The crank of a small winder needs a grip that stays still in the fingers while the crank turns inside it, at up to 120 turns a minute and 10 N. Take z = 0 at the grip's inner end and measure outward.

The crank's straight 6 mm rod begins just before z = 0 and ends in a square shoulder at z = 14.8. From there an M4 stud runs to z = 24.8. A lock nut, 7 mm across flats and 5 mm high, goes on the stud with a socket, and its inner face ends up at z = 17.2. Grip and nut must leave no sharp end for the palm. Hands, wool grease and lint are all it meets. Yearly need: 100,000.

Shoulder and nut leave a space 2.4 mm long, so I put a 2 mm web there, from z = 15 to 17, with 0.2 mm free on each side. The grip turns but cannot come off. Its 4.5 mm hole clears the stud.

The bearing is a sleeve round the rod, 15 mm deep with a 6.2 mm bore. At 10 N it sees 10 / (6 × 15) = 0.1 MPa, so polypropylene runs on steel here without a bush, and it is injection-moulded in one piece.

The outside is 20.5 mm across and 28 mm long, for thumb and two or three fingers, with eight rounded flutes 1.5 mm deep. The outer end is hollow, 13 mm across, which lets a socket reach the nut and leaves about 2 mm of wall at the flutes. Nut and stud end inside the hollow, more than 3 mm below the rim, away from the palm.

The part in CadQuery (millimetres):

```python
"""Grip."""

import cadquery as cq
from math import radians, tan

WALL = 2
DRAFT = 0.6
ROD = 6  # the crank's rod
BORE = ROD + 0.2
GRIP_D = 20.5
GRIP_L = 28
GRIP_FLUTES = 8
GRIP_HOLLOW = 13
SLEEVE_D = 8.8
SLEEVE_L = 15
STUD_D = 4


def peg(x, y, d, z0, z1, taper=DRAFT):
    """A drafted round boss or core that is d across at z0 and widens toward z1."""
    height = abs(z1 - z0)
    cone = cq.Solid.makeCone(
        d / 2,
        d / 2 + height * tan(radians(taper)),
        height,
        cq.Vector(x, y, z0),
        cq.Vector(0, 0, z1 - z0),
    )
    return cq.Workplane(obj=cone)


def section(z):
    """The fluted outline of the grip at height z."""
    slim = z * tan(radians(DRAFT))
    return (
        cq.Sketch()
        .circle(GRIP_D / 2 - slim)
        .parray(GRIP_D / 2 + 1.1, 0, 360, GRIP_FLUTES)
        .circle(2.6 + slim, mode="s")
        .reset()
        .vertices()
        .fillet(1 - slim)
        .reset()
        .moved(cq.Location(cq.Vector(0, 0, z)))
    )


grip = (
    cq.Workplane("XY")
    .placeSketch(section(0), section(GRIP_L))
    .loft()
    .cut(peg(0, 0, GRIP_HOLLOW, WALL, GRIP_L))
    .union(peg(0, 0, SLEEVE_D, SLEEVE_L + WALL, WALL, 1))
    .cut(peg(0, 0, BORE, SLEEVE_L, 0))
    .faces(">Z")
    .workplane(origin=(0, 0, GRIP_L))
    .hole(STUD_D + 0.5)
)

result = grip
```
